Please design the lower lever of a hand-squeezed spring clamp for laboratory glass. All sizes are from the 6.35 mm pivot pin; the glass axis is 43.5 mm in front.

It pulls up with 44 N on the underside of a glass flange, 59 mm across, 9.7 mm below the pin. The bowl under the flange is 50 mm across. It must keep the clamp from rocking on the glass. The mating lever's ears stand outside, 43.8 mm apart. Between this lever's own ears lie two spring coils on a sleeve, 37 mm long and 21.3 mm across. Their outer legs press down 18 mm behind the pin and 16.7 mm either side of the middle, with 1.9 to 3.3 N m in all. The hand gives up to 40 N. The flask body begins 127 mm below the pin. Weight counts. Ethanol wipes; 4,000 a year.

Weight and the quantity suggest sheet aluminium: 2.28 mm 5052-H32, cut by laser, formed in one press tool, trimmed, and drilled through both ears in line.

- **Ears:** 42.8 mm outside, 0.5 mm a side within the mating ears, and 38.3 inside, which leaves room for the 37 mm sleeve.
- **Prongs:** bent back 2.5° to cancel the lean of the plate, so they lie flat on the flange from about 10 mm behind the glass axis to beyond it. That long footing stops the rocking.
- **Slot:** 51.6 mm, 0.8 mm a side round the bowl, with a widened mouth.
- **Spring seats:** the plate is flat to 16.8 mm from the middle, so the legs land just inside the bends.
- **Handle:** 96 mm long and steep, ending about 100 mm below the pin, clear of the flask. It is crowned across its width, which stiffens it without thicker sheet.

The model, in CadQuery:

```python
"""Lower lever, modelled upside down: the pin runs along Y through the origin, the fork points to -X, and +Z is down in use."""

import cadquery as cq
from math import cos, hypot, radians, sin, tan

BASE_FLANGE = 11.5
BOWL_R = 25
MEMBRANE = 0.15
MEMBRANE_SQUEEZE = 0.02
SEAT_DEPTH = 0.8
FUNNEL_FLANGE = 9
SHEET = 2.28  # of both levers, for the load at the flat root of the mating lever's handle
WALL_BEND, KINK_R, EAR_PLAY, FORK_TIP, REAR = 2.3, 7, 0.5, -57, 23
FORK_PLAY, MOUTH_LEAD = 0.8, 2.5  # the slots of the forks run straight to a short lead-in
EAR_R, EAR_LEAN, WALL_EDGE = 9, 20, 3.4
HANDLE_HALF, CROWN, KNEE_R, TIP_LENGTH, HANG_HOLE, HANG_FROM_TIP = 12, 5, 13, 24, 5, 14
UPPER_HALF, UPPER_TOE, UPPER_LIFT, UPPER_HEEL = 24.2, 1.5, 3, -43
HALF, KINK, FLARE, SLOT = UPPER_HALF - SHEET - EAR_PLAY, -8, 24, BOWL_R + FORK_PLAY
RAKE, KNEE, SLOPE, LENGTH = 31, 20, 60.5, 96
ROOT, ROOT_R, TAPER = 13, 3.5, 25
PIVOT_X, HEEL_R = 43.5, 60
TOE, LIFT, HEEL = 2.5, 2.5, -33
STACK = BASE_FLANGE - SEAT_DEPTH + MEMBRANE - MEMBRANE_SQUEEZE + FUNNEL_FLANGE
HEEL_SAG = HEEL_R * (1 / cos(radians(UPPER_LIFT / 2)) - 1)
JAW = (STACK - HEEL_SAG - UPPER_HEEL * sin(radians(UPPER_TOE)) - HEEL * sin(radians(TOE))) / (
    cos(radians(UPPER_TOE)) + cos(radians(TOE))
)
PIVOT_HOLE = 6.5


def outline(corners, plane):
    """A wire from corners (u, v); a third number rounds that corner."""
    face = cq.Face.makeFromWires(cq.Wire.makePolygon([cq.Vector(*corner[:2]) for corner in corners], close=True))
    for u, v, radius in (corner for corner in corners if len(corner) == 3):
        nearest = min(face.Vertices(), key=lambda vertex: hypot(vertex.X - u, vertex.Y - v))
        face = face.fillet2D(radius, [nearest])
    return face.outerWire().moved(cq.Location(plane))


def slab(corners, reach, plane="XY"):
    """An outline extruded by reach to both sides of its plane."""
    base = cq.Workplane(plane).workplane(offset=-reach)
    return base.newObject([outline(corners, base.plane)]).toPending().extrude(2 * reach)


def both_sides(corners):
    return corners + [(x, -y, *radius) for x, y, *radius in reversed(corners)]


def channel(grow):
    """The room between the lever's walls, grown by so much; the walls flare toward the fork, and the prongs are set back from the heel."""
    front, back, side, top = FORK_TIP - 2, REAR + 1, HALF - SHEET + grow, JAW + grow
    kink = KINK + (grow - SHEET) * tan(radians(FLARE / 2))
    plan = [(front, side + (kink - front) * tan(radians(FLARE))), (kink, side, KINK_R + SHEET - grow), (back, side)]
    roof = [(front - 1, top + (HEEL - front + 1) * tan(radians(LIFT))), (HEEL, top, HEEL_R - grow), (back + 1, top)]
    return (
        slab(both_sides(plan), JAW + 2 * SHEET)
        .cut(slab(roof + [(back + 1, 2 * JAW), (front - 1, 2 * JAW)], 3 * HALF, "XZ"))
        .edges()
        .filter(lambda edge: edge.Center().z > top - 1 and abs(edge.Center().y) > 1)
        .fillet(WALL_BEND + grow)
    )


def handle_section(y):
    """The handle cut lengthwise at y. Toward the edges it shifts, which crowns it."""
    slope, long = radians(SLOPE), 1.5 * LENGTH
    drop = CROWN * (y / HANDLE_HALF) ** 2

    def face(z, sheet):
        knee = KNEE + (drop + sheet * (hypot(1, 2 * drop / (y or 1)) - cos(slope))) / sin(slope)
        return [(EAR_R, z), (knee, z, KNEE_R - drop + sheet), (knee + long * cos(slope), z + long * sin(slope))]

    return outline(face(JAW + SHEET, 0) + face(JAW, SHEET)[::-1], cq.Workplane("XZ", origin=(0, y, 0)).plane)


def pressing():
    """The lever as it leaves the press, before it is trimmed."""
    half = HALF - SHEET - WALL_BEND - 0.1  # within the plate between the bends of the walls
    handle = cq.Solid.makeLoft([handle_section(y) for y in (-half, 0, half)])
    return (
        channel(SHEET)
        .cut(channel(0))
        .cut(cq.Workplane("XY", origin=(EAR_R + REAR / 2, 0, JAW)).box(REAR, 2 * half, 4 * SHEET))
        .union(cq.Workplane(obj=handle))
    )


def fork_plan():
    """The lever in plan: the slot round the bowl with its lead-in, the shoulders and the handle."""
    wide, long = 3 * HALF, KNEE + LENGTH
    handle = [(REAR, ROOT, ROOT_R), (REAR + TAPER, HANDLE_HALF, 60), (long, HANDLE_HALF)]
    slot = [(SLOT - PIVOT_X, SLOT, SLOT - 1), (FORK_TIP + MOUTH_LEAD, SLOT, 3), (FORK_TIP, SLOT + MOUTH_LEAD, 3)]
    return both_sides(slot + [(FORK_TIP, wide), (REAR, wide)] + handle)


def wall_scrap():
    """What is trimmed from the walls, seen from the side. The ear's flanks lean by EAR_LEAN and the lever's rake."""
    ear = EAR_R / sin(radians(90 + EAR_LEAN - RAKE) / 2)
    turn = radians(RAKE + EAR_LEAN - 90) / 2
    ear_x, ear_z = ear * sin(turn), -ear * cos(turn)
    throat_x = ear_x - (WALL_EDGE - ear_z) * tan(radians(EAR_LEAN))
    heel_z = ear_z + (REAR - ear_x) * tan(radians(RAKE))
    top, front, back = JAW - WALL_BEND, FORK_TIP - 1, REAR + 2
    edge = [(FORK_TIP, top), (FORK_TIP, WALL_EDGE, 2), (throat_x, WALL_EDGE, 7), (ear_x, ear_z, EAR_R), (REAR, heel_z, 4), (REAR, top)]
    return edge + [(back, top), (back, -2 * JAW), (front, -2 * JAW), (front, top)]


# along the crown of the handle, from its knee
slope = radians(SLOPE)
crown = cq.Plane(origin=(KNEE, 0, JAW + SHEET), xDir=(cos(slope), 0, sin(slope)), normal=(-sin(slope), 0, cos(slope)))

# rounded tip
tip = cq.Workplane("YZ", origin=(0, 0, JAW + SHEET + (LENGTH - TIP_LENGTH) * sin(slope)))
tip_scrap = (
    tip.center(0, LENGTH / 2)
    .rect(4 * HANDLE_HALF, LENGTH)
    .extrude(2 * LENGTH)
    .cut(
        cq.Workplane(tip.plane)
        .ellipse(HANDLE_HALF + 0.1, TIP_LENGTH * sin(slope))
        .extrude(2 * LENGTH)
    )
)

hang_hole = (
    cq.Workplane(crown)
    .workplane(offset=-CROWN)
    .moveTo(LENGTH - HANG_FROM_TIP, 0)
    .circle(HANG_HOLE / 2)
    .extrude(2 * CROWN)
)
pivot_hole = cq.Workplane("XZ").workplane(offset=-3 * HALF).circle(PIVOT_HOLE / 2).extrude(6 * HALF)

result = (
    pressing()
    .intersect(slab(fork_plan(), 2 * LENGTH))
    .cut(slab(wall_scrap(), 3 * HALF, "XZ"))
    .cut(tip_scrap)
    .cut(hang_hole)
    .cut(pivot_hole)
)
```
